A swinging arm holds the diamond that trues an internal grinding wheel. It is lowered for dressing and raised out of the way for grinding.

Sizes in mm from the pivot's axis, arm lowered and level:
- Pivot pin 19.96. Between the stand's face and the spring washers there is room for 30. The washers press the arm on the stand with 7000 N.
- Stop pin 6 x 16, 14 behind and 24.2 below the axis, standing 6 into a slot in the stand that allows 85° of swing.
- Diamond: shank 10 x 50, its tip about 315 out at the axis's height, 15 from the stand's face; adjustable lengthwise.
- Wheel: 40 across, its axis 340 ± 19 out.
- Limit switch below the pivot: its free plunger ends 36.8 from the axis and trips at 0.3 of travel. It must stay pressed unless the arm is up.
- Hand lever with a shank 12.03 x 15.
- The wheel pushes with up to 300 N toward the pivot and 120 N sideways.
- 30 a year.

Any give along this arm shows in the bore, so stiffness counts more than strength. The diamond lies level with the pivot, and the wheel's 300 N runs straight along the arm. Taking its smallest section, 36 x 30 mm, all the way, it shortens 300 x 315 / (1080 x 206,000) = 0.0004 mm. Its 20 mm hole has 0.04 mm of play on the pin, but the washers' 7000 N, at a friction of 0.1, hold the arm against 700 N, so the wheel doesn't shift it.

Mild steel is as stiff as any other steel, so I mill the arm from S235 plate and ream its holes. It tapers from 76 mm at the hub to 36 mm before the head.

The nose ends 308 mm out, 7 mm short of the diamond's tip, so a wheel that is set to the tip meets only the diamond. With its axis at 321 mm, though, the wheel's edge stands at 301 mm and would strike the nose, so set it clear of the tip before it passes the arm. The diamond slides in a 10 mm hole under an M6 set screw.

The hub is also the switch's cam. Its 38 mm radius presses the plunger 1.2 mm. A flat 2 mm deep comes round to the switch when the arm is up, and frees it by 0.8 mm.

The hand lever is pressed into the top of the head, leaning 15° toward the operator.

The part in build123d (millimetres):

```python
"""Dresser arm, lowered, in the machine's coordinates: x points from the pivot to the wheel and z up.

The pivot's axis runs along y at x = -340, z = 1105; the stand's face is at y = 775.
"""

from math import acos, cos, radians, sin, tan
from build123d import *

X, Y, Z = Vector(1, 0, 0), Vector(0, 1, 0), Vector(0, 0, 1)
CUT = Mode.SUBTRACT
CENTRE_Z = 1105
TIGHT = 0.02
DRESSER_PIVOT, DRESSER_Y, DRESSER_LIFT, DRESSER_STOP_R = (-340, CENTRE_Z), (775, 805), 85, 28  # raised, the arm clears the wheel belt guard
DRESSER_NOSE_X, DIAMOND_D, DIAMOND_L = -32, 10, 50  # the diamond slides in the arm, and is set on the line of the finished bore
HUB_R = 38
HUB_FLAT = 2


def point(axis, at, level):
    """The point at a level along an axis; at is (y, z) across X, (x, z) across Y and (x, y) across Z."""
    u, v = at[:2]
    return Vector({"X": (level, u, v), "Y": (u, level, v), "Z": (u, v, level)}[axis])


def polar(centre, radius, angle):
    return centre[0] + radius * cos(radians(angle)), centre[1] + radius * sin(radians(angle))


def about(middle, width):
    return middle - width / 2, middle + width / 2


def mid(span):
    return (span[0] + span[1]) / 2


def rect(u, v, r=0):
    return [(u[0], v[0], r), (u[1], v[0], r), (u[1], v[1], r), (u[0], v[1], r)]


def along(at, way, turn=0):
    """The place of a piece whose own z points this way; its own x points up, or at the operator if z is upright."""
    way = Vector(way).normalized()
    side = X if abs(way.Z) > 0.999 else Z - way * way.Z
    return Location(Plane(origin=at, x_dir=side, z_dir=way)) * Rot(0, 0, turn)


def rounded_path(corners, radii, closed=True):
    """Lines and tangent arcs through the corners."""
    ends, edges = [], []
    for k, (here, r) in enumerate(zip(corners, radii)):
        if not r:
            ends.append((here, None, here))
            continue
        back, on = (corners[k - 1] - here).normalized(), (corners[(k + 1) % len(corners)] - here).normalized()
        half = acos(back.dot(on)) / 2
        ends.append((here + back * (r / tan(half)), here + (back + on).normalized() * (r / sin(half) - r), here + on * (r / tan(half))))
    for k, (first, crown, last) in enumerate(ends):
        if crown is not None:
            edges.append(Edge.make_three_point_arc(first, crown, last))
        following = ends[(k + 1) % len(ends)][0]
        if (closed or k + 1 < len(ends)) and (following - last).length > 1e-5:
            edges.append(Edge.make_line(last, following))
    return Wire(edges)


def sketch(axis, outline, level):
    """A face across an axis; each corner of the outline is (u, v) or (u, v, radius)."""
    return Face(rounded_path([point(axis, p, level) for p in outline], [p[2] if len(p) > 2 else 0 for p in outline]))


def prism(axis, outline, span, mode=Mode.ADD):
    extrude(sketch(axis, outline, min(span)), amount=abs(span[1] - span[0]), dir=point(axis, (0, 0), 1), mode=mode)


def rounds(axis, places, d, span, mode=Mode.ADD):
    """Bosses or bores along an axis."""
    with Locations(*[along(point(axis, at, mid(span)), point(axis, (0, 0), 1)) for at in places]):
        Cylinder(d / 2, abs(span[1] - span[0]), mode=mode)


def turned(profile, place=Location(), mode=Mode.ADD):
    """A profile of (radius, z) or (radius, z, corner radius), revolved about the z of a place."""
    revolve(place * sketch("Y", profile, 0), Axis.Z.located(place), mode=mode)


def drilled(place, d, depth):
    """A blind hole down the z of a place, with the drill's point."""
    turned([(0, 0), (d / 2, 0), (d / 2, -depth), (0, -depth - 0.3 * d)], place, CUT)


def swung(hinge, angle):
    """A turn about a hinge along y at (x, z); a positive angle lifts what lies toward the operator."""
    return Pos(hinge[0], 0, hinge[1]) * Rot(0, -angle, 0) * Pos(-hinge[0], 0, -hinge[1])


DRESSER_LEVER = along((-52, mid(DRESSER_Y), 1150), (sin(radians(15)), 0, cos(radians(15))))
DIAMOND_SEAT = along((DRESSER_NOSE_X, mid(DRESSER_Y), CENTRE_Z), X)
DIAMOND_LOCK = along(DIAMOND_SEAT.position - X * 9 - Y * DIAMOND_D / 2, -Y)
LEVER_SHANK = (12, 15)


def lever_seat(place):
    drilled(place, LEVER_SHANK[0], LEVER_SHANK[1] + 1)


(x, z), nose = DRESSER_PIVOT, DRESSER_NOSE_X
seat = (DRESSER_LEVER.position.X, DRESSER_LEVER.position.Z)
with BuildPart() as arm:
    prism("Y", [(x - HUB_R, z - HUB_R, HUB_R), (x + 50, z - HUB_R, 30), (-90, z - 18, 10), (-80, z - 55, 6), (nose, z - 55, 6), (nose, seat[1] - (nose - seat[0]) * tan(radians(15)), 2),
                (*polar(seat, 26, 165), 4), (-90, z + 18, 10), (x + 50, z + HUB_R, 30), (x - HUB_R, z + HUB_R, HUB_R)], DRESSER_Y)
    flat = sketch("Y", rect(about(x, HUB_R), about(z - HUB_R, 2 * HUB_FLAT)), DRESSER_Y[0])  # frees the arm switch when the arm is up
    extrude(swung(DRESSER_PIVOT, -DRESSER_LIFT) * flat, amount=DRESSER_Y[1] - DRESSER_Y[0], dir=Y, mode=CUT)
    rounds("Y", [DRESSER_PIVOT], 20, DRESSER_Y, CUT)
    drilled(along(point("Y", polar(DRESSER_PIVOT, DRESSER_STOP_R, -120), DRESSER_Y[0]), -Y), 6 - TIGHT, 12)
    lever_seat(DRESSER_LEVER)
    drilled(DIAMOND_SEAT, DIAMOND_D, DIAMOND_L - 2)
    turned(rect((0, 3), (-DIAMOND_D / 2, 12)), DIAMOND_LOCK, CUT)

result = arm.part
```
